- Inner wall of a hollow leg of a pallet robot; it carries the pallet and a slide's rail. Used left and right, 400 a year, indoors.
- Datum: x from the robot's front, z from the floor.
- Stands on a plate at z 45. A cover rests on it at z 172; up to x 160 a floor plate lies on it at z 166. Free length: x 9 to 1,533.
- Rail: M5 every 60 from x 178 to 1,498, z 132, on a cast seat. End stop: M5 at x 1,523, z 128 and 146.
- Rack: M5 screws from inside the leg every 140 from x 200 to 1,460, z 161.5; needs 0.5 of adjustment.
- M12 x 1 switches, screwed into the wall: x 195 on one side, x 1,465 on the other, z 114.
- 16 mm shafts: one fixed at x 420, z 88; one 125 behind it that must stop after rising 7. Their keeper: M8 at x 447.5 and 517.5, z 91.5.
- Cable grommet, 70 hole: x 85, z 105.
- Load: 4,900 N between supports at x 545 and 1,325.

A long flat wall with many holes suits one laser-cut plate, 8 mm S355, welded into the leg. It is 1,524 mm long and 127 high, with a 6 mm step at the front for the floor plate.

If this wall took the whole load at mid-span, it would bend by 4,900 x 780 / 4 = 956 N m. At a rack hole the section modulus is about 18,500 mm³, which gives 52 MPa.

Welding would pull the rail's hole line out of place, so the holes are drilled and tapped afterwards from one jig. The rack's holes are 6 mm for M5 screws, which gives the 0.5 mm of adjustment.

The moving shaft runs in a slot 23 mm long and 17 wide. With a 16 mm shaft it stops after 7 mm, so no separate stop is needed. The fixed shaft has a 16.2 mm hole.

Both switch holes are in every wall, so one part serves left and right.

CAD program (CadQuery, mm):

```python
"""Leg wall, drawn lying flat: x runs from the robot's front, y is the height above the floor (the brief's z), and the middle of the thickness lies at z = 0."""

import cadquery as cq
import math

PIN_D = 16
SET_HOLE = 6
LENGTH = 1535
DECK = 175
SKIN_T = 2
TOP_T = 3
BASE_TOP, BASE_T = 45, 6
WALL_TOP = DECK - TOP_T
WALL_T = 8
BEAM_T = 6
BULKHEAD_T = 8
WALL_END = LENGTH - SKIN_T
FRONT_X = 3
FLOOR_UNDER = WALL_TOP - BASE_T
WALL_WAY = (85, 105)
CAB_DEEP = 160
SHELF_T = 3
PIVOT_X = 545
PIVOT_Z = 88
CRADLE_X = 420
CRADLE_TRAVEL = 7
STOP_SLOT = 17
CRADLE_ARM = PIVOT_X - CRADLE_X
CRADLE_SWING = math.degrees(math.asin(CRADLE_TRAVEL / CRADLE_ARM))
KEEPER_SCREWS = [(-35, 0), (35, 0)]
KEEPER_X = CRADLE_X + CRADLE_ARM / 2
KEEPER_Z = PIVOT_Z + CRADLE_TRAVEL / 2
REACH = 1170
RAIL_Z = 132
RAIL_SCREWS = [178 + 60 * k for k in range(23)]
BLOCK_XS = (205, 300)
BLOCK_L = 78
RAIL_END = BLOCK_XS[1] + BLOCK_L / 2 + REACH
PAD_T, END_STOP = 4, (20, 44, 15)
END_STOP_X, END_STOP_SCREWS = RAIL_END + PAD_T + END_STOP[0] / 2, (-4, 14)
RACK_SCREWS, RACK_SCREW_Z = [200 + 140 * k for k in range(10)], WALL_TOP - 10.5
CARRIAGE_T = 8
REACH_SWITCHES = (195, 1465)
REACH_SWITCH_Z = 114
SWITCH_D = 12
GROMMETS = {"Shelf grommet": (14, SHELF_T, 8), "Floor grommet": (16, BASE_T, 8), "Bulkhead grommet": (42, BULKHEAD_T, 34), "Plate grommet": (30, CARRIAGE_T, 24),
            "Wall grommet": (70, WALL_T, 65), "Head grommet": (70, SKIN_T, 65)}


start = FRONT_X + BEAM_T
swing = math.radians(CRADLE_SWING / 2)
slot_centre = (CRADLE_X + CRADLE_ARM * math.cos(swing), PIVOT_Z + CRADLE_ARM * math.sin(swing))

result = (
    cq.Workplane("XY")
    .polyline([(start, BASE_TOP), (WALL_END, BASE_TOP), (WALL_END, WALL_TOP), (CAB_DEEP, WALL_TOP), (CAB_DEEP, FLOOR_UNDER), (start, FLOOR_UNDER)])
    .close()
    .pushPoints([(x, RAIL_Z) for x in RAIL_SCREWS]).circle(5 / 2)
    .pushPoints([(END_STOP_X, RAIL_Z + v) for v in END_STOP_SCREWS]).circle(5 / 2)
    .pushPoints([(x, RACK_SCREW_Z) for x in RACK_SCREWS]).circle(SET_HOLE / 2)  # the rack is set to its gear
    .pushPoints([(x, REACH_SWITCH_Z) for x in REACH_SWITCHES]).circle(SWITCH_D / 2)
    # The hole for the fixed shaft and the slot for the moving one
    .pushPoints([(CRADLE_X, PIVOT_Z)]).circle((PIN_D + 0.2) / 2)
    .pushPoints([slot_centre]).slot2D(PIN_D + CRADLE_TRAVEL, STOP_SLOT, 90 + CRADLE_SWING / 2)
    .pushPoints([(KEEPER_X + u, KEEPER_Z + v) for u, v in KEEPER_SCREWS]).circle(8 / 2)
    .pushPoints([WALL_WAY]).circle(GROMMETS["Wall grommet"][0] / 2)
    .extrude(WALL_T / 2, both=True)
)
```
